A floor robot's right wheel hangs on this swinging gear case, 500,000 a year, among dust and hair. Take the wheel axle as origin, x toward the pivot, y up, and z outward from the wheel's outer face. The case holds a pressed 4.96 mm axle at x = 0, a 3 mm gear pin at 19.2 and a 2 mm gear pin at 37.2; around the pins turn gears of 14.1 mm radius (z = 3 to 7.5) and 12.4 mm radius (to z = 11.5). A plate with the motor closes it at z = 2.5, with screws at (62, 0) and (-9, ±10), and steadies the axle in a 5.1 mm hole. The arm pivots at x = 52.2 in a 7.2 mm bearing from z = 18.2 to 20.6, and swings 30°, up to ribs over the axle and down to a stop 22 mm from the pivot. A spring pulls with 13 N at (58.8, 23.1), z = 9.5; a switch is pressed there at z = -4.7. A foot on the robot puts 170 N on the wheel, centred at z = -10.5.

Axle, pins, pivot and pegs are all parallel, so one moulding in a single pull holds their spacing. I choose PA6-GF30 because the case carries the wheel's load on pressed pins.

The wall is 1.8 mm, and the inner corners are rounded. The axle sits 5.5 mm deep in an 8.8 mm boss with a 4.92 mm hole. With the plate steadying it, the 170 N wheel load puts about 170 N on this seat: 170/(5.5 × 4.92) = 6 MPa.

The pivot is a 7 mm trunnion moulded in one with the case. It is cored to a wall of 1.6 mm, so that it does not sink. A shoulder leaves 0.5 mm to the bearing wall, and a 5 mm stop pin beside it ends the drop.

A 3 mm thick horn carries a 4 mm peg on each side, one for the spring and one for the switch. The spring bends its peg with 13 N × 4 mm / 6.3 mm³ = 8 MPa.

CAD program (build123d, mm):

```python
"""Right gear arm."""

import math
from build123d import *

def polar(radius, angle, about=(0, 0)):
    return about[0] + radius * math.cos(math.radians(angle)), about[1] + radius * math.sin(math.radians(angle))


def heading(a, b):
    return math.degrees(math.atan2(b[1] - a[1], b[0] - a[0]))


DRAFT = 0.6
WALL = 1.8
SMALL_CLEAR = 2.5
WHEEL_STAGES = [(0.5, 12, 48), (0.6, 15, 45), (0.8, 12, 60)]  # module, pinion, wheel; the last has inner teeth
SECOND_PIN = WHEEL_STAGES[2][0] * (WHEEL_STAGES[2][2] - WHEEL_STAGES[2][1]) / 2
FIRST_PIN = SECOND_PIN + WHEEL_STAGES[1][0] * sum(WHEEL_STAGES[1][1:]) / 2
ARM_L = FIRST_PIN + WHEEL_STAGES[0][0] * sum(WHEEL_STAGES[0][1:]) / 2
ARM_TILT = 8
ARM_SPLIT, ARM_OUT = 2.5, 14.8
AXLE_FLOOR = 13.4
ARM_SCREWS = [(ARM_L + 9.8, 0), (-9, 10), (-9, -10)]
HORN_L, HORN_LEAN, STOP_L, STOP_R = 24, 8, 22, 2.5


def disc(radius, *places):
    with BuildSketch() as sketch:
        with Locations(*(places or [(0, 0)])):
            Circle(radius)
    return sketch.sketch


def link(a, ra, b, rb):
    """Two circles and the tangents between them."""
    way, open_by = heading(a, b), math.degrees(math.acos((ra - rb) / math.dist(a, b)))
    with BuildSketch() as sketch:
        with BuildLine():
            ThreePointArc(polar(ra, way + open_by, a), polar(-ra, way, a), polar(ra, way - open_by, a))
            Line(polar(ra, way - open_by, a), polar(rb, way - open_by, b))
            ThreePointArc(polar(rb, way - open_by, b), polar(rb, way, b), polar(rb, way + open_by, b))
            Line(polar(rb, way + open_by, b), polar(ra, way + open_by, a))
        make_face()
    return sketch.sketch


def merged(*sketches):
    return sketches[0] + [face for sketch in sketches[1:] for face in sketch.faces()] if len(sketches) > 1 else sketches[0]


def prisms(sketch, start, end, angle=None, plane=Plane.XY):
    angle = (DRAFT if abs(end - start) > 3 else 0) if angle is None else angle
    way = plane.z_dir * math.copysign(1, end - start)
    solids = []
    for face in sketch.faces():
        solid = Solid.extrude(plane.offset(start) * Face(face.wrapped), way * abs(end - start))
        if angle:
            sides = [f for f in solid.faces() if abs(f.normal_at().dot(way)) < 1e-6]
            solid = solid.draft(sides, Plane(plane.offset(start).origin, z_dir=way), angle)
        solids.append(solid)
    return solids


def blended(sketch, start, end, radius, angle=None, plane=Plane.XY):
    """Drafted, and rounded along the edges of its far end."""
    return Part([solid.fillet(radius, solid.faces().sort_by(Axis(plane.origin, plane.z_dir))[-1 if end > start else 0].edges())
                 for solid in prisms(sketch, start, end, angle, plane)])


def feet(outline, floor, radius, way=1):
    """Fillets round the foot of what stands on this outline, or hangs from it. They run out just under the skin of wall and floor."""
    level = floor - way * 0.03
    plate = Solid.make_box(400, 400, 1).translate((-200, -200, level - 0.5 - way / 2))
    fillets = []
    for stub in prisms(outline, level, level + way * (radius + 0.1), 2):
        body = (plate + stub).solid()
        roots = [edge for edge in body.edges() if abs(edge.center().Z - level) < 1e-6 and edge not in plate.edges()]
        fillets += body.fillet(radius, roots).split(Plane.XY.offset(floor), Keep.TOP if way > 0 else Keep.BOTTOM).solids()
    return fillets


def pad(sketch, start, end, angle=None, plane=Plane.XY):
    add(prisms(sketch, start, end, angle, plane))


def pocket(sketch, start, end, angle=None, plane=Plane.XY):
    add(prisms(sketch, start, end, angle, plane), mode=Mode.SUBTRACT)


def holes(diameter, places, start, end, plane=Plane.XY):
    pocket(disc(diameter / 2, *places), start, end, 0, plane)


def arm_outline(grow=0):
    return link((0, 0), 20 + grow, (ARM_L, 0), 15 + grow)


def arm_horn():
    return polar(HORN_L, 90 - HORN_LEAN - ARM_TILT, (ARM_L, 0))


floor = ARM_OUT - WALL
pivot = (ARM_L, 0)
with BuildPart() as arm:
    pad(arm_outline(), ARM_SPLIT, ARM_OUT)
    pad(link(polar(13, 74, pivot), 4.6, arm_horn(), 3), ARM_SPLIT, ARM_SPLIT + 3)  # horn for the spring
    add(blended(arm_outline(-WALL), ARM_SPLIT, floor, WALL / 2), mode=Mode.SUBTRACT)
    pad(disc(2, arm_horn()), ARM_SPLIT + 3, 13)
    pad(disc(2, arm_horn()), ARM_SPLIT, -7)
    pad(disc(4.4), floor, 7.9)
    pad(disc(3, (SECOND_PIN, 0)), floor, 7.7)
    add(feet(disc(4.4) + disc(3, (SECOND_PIN, 0)), floor, WALL / 2, -1))
    pad(disc(2.4, (FIRST_PIN, 0)), floor, 11.7)
    holes(4.92, [(0, 0)], 7, AXLE_FLOOR)  # the axle is pressed home on this floor
    holes(2.97, [(SECOND_PIN, 0)], 7, 14.2)
    holes(1.98, [(FIRST_PIN, 0)], 11, 14.2)
    holes(SMALL_CLEAR, ARM_SCREWS, floor, ARM_OUT)
    pad(link((0, 0), 9, (22, 0), 4.5), ARM_OUT, ARM_OUT + 0.5)  # raised panel
    pad(disc(5.5, pivot), ARM_OUT, 17.7)
    pad(merged(disc(3.5, pivot), disc(STOP_R, (ARM_L - STOP_L, 0))), ARM_OUT, 20.4)  # trunnion and stop pin
    pocket(disc(1.9, pivot), floor, 18.6)

result = arm.part
```
